A reception robot has a glowing oval ring on its belly, and the middle of that ring needs a tinted, glossy cover. The ring's opening is an upright oval, 142 mm wide and 162 high, centred 620 mm above the floor, with straight walls and no ledge. The ring stands 2.2 mm proud of the torso. The cover should carry on the torso's surface, which is about 350 mm wide there and curves both ways: it reaches 160 mm ahead of the robot's middle at a height of 520, 184 mm at 620 and 221 mm at 740. It carries no load beyond a visitor's finger, and it is never opened. Indoor use, 50 a year.

The surface curves in two directions, so a cut from flat sheet won't lie in it, and 50 a year don't pay for a mould. I print the disc in grey-tinted resin and polish it. It is a 3 mm shell that follows the torso, with its face 0.5 mm above the torso's surface. The ring, at 2.2 mm, still stands higher and guards the edge. The outline is 141.6 by 161.6 mm, which leaves 0.2 mm all round for adhesive. With no ledge to sit on, the 3 mm edge is the bonding face, so I don't thin it toward the rim.

CAD program (CadQuery, mm):

```python
"""Belly disc."""

import math
import cadquery as cq

DRAFT = 0.035  # 2 degrees at the parting of formed covers
TORSO = ((340, 187, 177, 175, 2.1, 2.1), (420, 177, 163, 172, 2.1, 2.1), (520, 171, 160, 170, 2.1, 2.1),
         (620, 175, 184, 169, 2.1, 2.2), (740, 183, 221, 163, 2.1, 2.3), (860, 181, 216, 148, 2.3, 2.4),
         (980, 167, 178, 131, 2.8, 2.6), (1060, 149, 147, 114, 3.2, 2.8), (1110, 130, 131, 98, 3.4, 3))
BELLY_Z = 620
BELLY = (88, 98)
BELLY_RIM = 17


def curvatures(rows):
    zs, out = [r[0] for r in rows], []
    for column in zip(*(r[1:] for r in rows)):
        m, u = [0.0] * len(zs), [0.0] * len(zs)
        for i in range(1, len(zs) - 1):
            share = (zs[i] - zs[i - 1]) / (zs[i + 1] - zs[i - 1])
            pivot = share * m[i - 1] + 2
            kink = (column[i + 1] - column[i]) / (zs[i + 1] - zs[i]) - (column[i] - column[i - 1]) / (zs[i] - zs[i - 1])
            m[i], u[i] = (share - 1) / pivot, (6 * kink / (zs[i + 1] - zs[i - 1]) - share * u[i - 1]) / pivot
        for i in range(len(zs) - 2, -1, -1):
            m[i] = m[i] * m[i + 1] + u[i]
        out.append(m)
    return out


def row_at(rows, z):
    """The sizes between the rows, on a cubic spline."""
    k = max(0, min(len(rows) - 2, sum(r[0] <= z for r in rows) - 1))
    h = rows[k + 1][0] - rows[k][0]
    t = (z - rows[k][0]) / h
    return [(1 - t) * p + t * q + (((1 - t) ** 3 - 1 + t) * m[k] + (t ** 3 - t) * m[k + 1]) * h * h / 6
            for p, q, m in zip(rows[k][1:], rows[k + 1][1:], curvatures(rows))]


def round_about(half, depth, fullness, turn):
    s, c = math.sin(math.radians(turn)), math.cos(math.radians(turn))
    r = (abs(s) ** fullness + abs(c) ** fullness) ** (-1 / fullness)
    return half * r * s, -depth * r * c


def spot(rows, z, turn):
    half, front, back, full_front, full_back = row_at(rows, z)
    x, y = round_about(half, *((front, full_front) if math.cos(math.radians(turn)) > 0 else (back, full_back)), turn)
    return cq.Vector(x * (1 - DRAFT * abs(y) / half), y, z)


def normal(rows, z, turn):
    return (spot(rows, z, turn + 0.1) - spot(rows, z, turn - 0.1)).cross(spot(rows, z + 0.1, turn) - spot(rows, z - 0.1, turn)).normalized()


def skin(rows, z, turn, inset=0):
    """The point at that height and angle, so deep under the skin."""
    n = normal(rows, z, turn)
    return spot(rows, z, turn) - cq.Vector(n.x, n.y, 0) * (inset / (n.x ** 2 + n.y ** 2))


def steps(low, high, most, least=3):
    count = max(least, math.ceil(abs(high - low) / most))
    return [low + (high - low) * k / count for k in range(count + 1)]


def curve(points):
    return cq.Edge.makeSpline(points, parameters=list(range(len(points))))


def rim(rows, z, turns, inset):
    return [skin(rows, z, turn, inset) for turn in steps(*turns, 7.5, 4)]


def layer(rows, low, high, turns, outer, inner):
    """What lies between two depths under the skin, from one angle to another."""
    sections = []
    for z in steps(low, high, 28):
        a = rim(rows, z, turns, outer)
        b = rim(rows, z, turns, inner)[::-1]
        sections.append(cq.Wire.assembleEdges([
            curve(a), cq.Edge.makeLine(a[-1], b[0]), curve(b), cq.Edge.makeLine(b[-1], a[0])]))
    return cq.Workplane(obj=cq.Solid.makeLoft(sections))


def belly(grow):
    return cq.Workplane("XZ").center(0, BELLY_Z).ellipse(BELLY[0] + grow, BELLY[1] + grow)


def belly_layer(outer, inner):
    return layer(TORSO, BELLY_Z - BELLY[1] - 8, BELLY_Z + BELLY[1] + 8, (-45, 45), outer, inner)


result = belly_layer(-0.5, 2.5).intersect(belly(-BELLY_RIM - 0.2).extrude(300))
```
